I need the bare board (outline, openings and drilled holes) that eight hot-swap drives plug into. It stands upright across a server; 3,000 a year. Datum: middle of the width, underside of the 1 mm floor.

- Side walls are 434 mm apart. Cables need the space from 74 mm up.
- Drive sockets, 44 x 5 mm, centre at x = -185.6, -76.9, 31.9 and 140.6, at heights 7.3 and 36.1. Each drive pushes rearwards with up to 40 N.
- M3 threads in front of the board: x = -150, -105, 0, 105 and 207, 67 mm up. Stops behind its foot rise to 3 mm.
- All the drives' cooling air goes through this board.
- Each bay also needs a strip about 25 mm wide for sockets and parts on the rear.
- Two 4-pin disk power headers (5.08 mm pitch, 1.8 mm holes) sit at x = -176 and -124, 66 mm up.

It must lift out for service.

Air and stiffness pull against each other here. I make the board 433 x 71.5 mm in 2.0 mm FR4, six layers. The width leaves 0.5 mm at each wall so it lifts out, and the foot starts 0.5 mm above the floor, 1.5 mm below the top of the stops.

Each bay gets two windows 13 mm high, 42 and 22 mm wide, above its drive socket. Together the sixteen pass about 6,600 mm². Between the two stays a 26.5 mm web for the rear sockets and parts, and full-width bands remain at both socket rows, where the drives push.

Taking a strip one bay wide less its windows, held at the screws and the foot, 40 N at the upper socket bends it about 0.25 mm. At 1.6 mm thick that would nearly double. No screw stands straight above a socket, though, and the left one lies 36 mm outside the last screw. There the top edge gives too, and I reckon on nearer 1 mm. Press that upper socket with 40 N on the first board and see that the drive's plug stays home.

Five 3.4 mm holes take M3 screws from behind. The windows' corners are rounded to 2 mm for the router. Eight 1.8 mm holes take the power headers.

CAD program (CadQuery, mm):

```python
"""Backplane, drawn lying flat: x across, y up from the floor's underside, z from the front face to the rear."""

import cadquery as cq

T = 1.0
WIDTH = 436
BAY_PITCH = (WIDTH - T) / 4
ROW_PITCH = 28.8
FLOOR_RIB = (134, 4, 2, 1.5)
COLUMNS = [(i - 1.5) * BAY_PITCH for i in range(4)]
ROWS = [T + FLOOR_RIB[2] + i * ROW_PITCH for i in range(2)]
BACKPLANE_W, BACKPLANE_Z, BACKPLANE_T, BACKPLANE_TOP = 433, (1.5, 73), 2.0, 67
BACKPLANE_HOLES = [(x, BACKPLANE_TOP) for x in (-150, -105, 0, 105, 207)]  # at the M3 threads in front of the board, between which the drive sockets lift out
BACKPLANE_VENTS = [(-24, 42), (34.5, 22)]  # middle and width in each bay
POWER_SOCKETS = [(-176, 66), (-124, 66)]
POWER_PINS, POWER_DRILL = [(5.08 * (i - 1.5), 0) for i in range(4)], 1.8  # 4-pin Mate-N-Lok header
POWER_HOLES = [(x + u, z + v) for x, z in POWER_SOCKETS for u, v in POWER_PINS]

board = (
    cq.Workplane("XY")
    .box(BACKPLANE_W, BACKPLANE_Z[1] - BACKPLANE_Z[0], BACKPLANE_T, centered=(True, False, False))
    .translate((0, BACKPLANE_Z[0], 0))
)

for u, width in BACKPLANE_VENTS:
    vents = (
        cq.Workplane("XY")
        .pushPoints([(x + u, z + 20) for x in COLUMNS for z in ROWS])
        .rect(width, 13)
        .extrude(BACKPLANE_T)
        .edges("|Z")
        .fillet(2)
    )
    board = board.cut(vents)

board = board.pushPoints(BACKPLANE_HOLES).circle(3.4 / 2).cutBlind(BACKPLANE_T)
board = board.pushPoints(POWER_HOLES).circle(POWER_DRILL / 2).cutBlind(BACKPLANE_T)

result = board
```
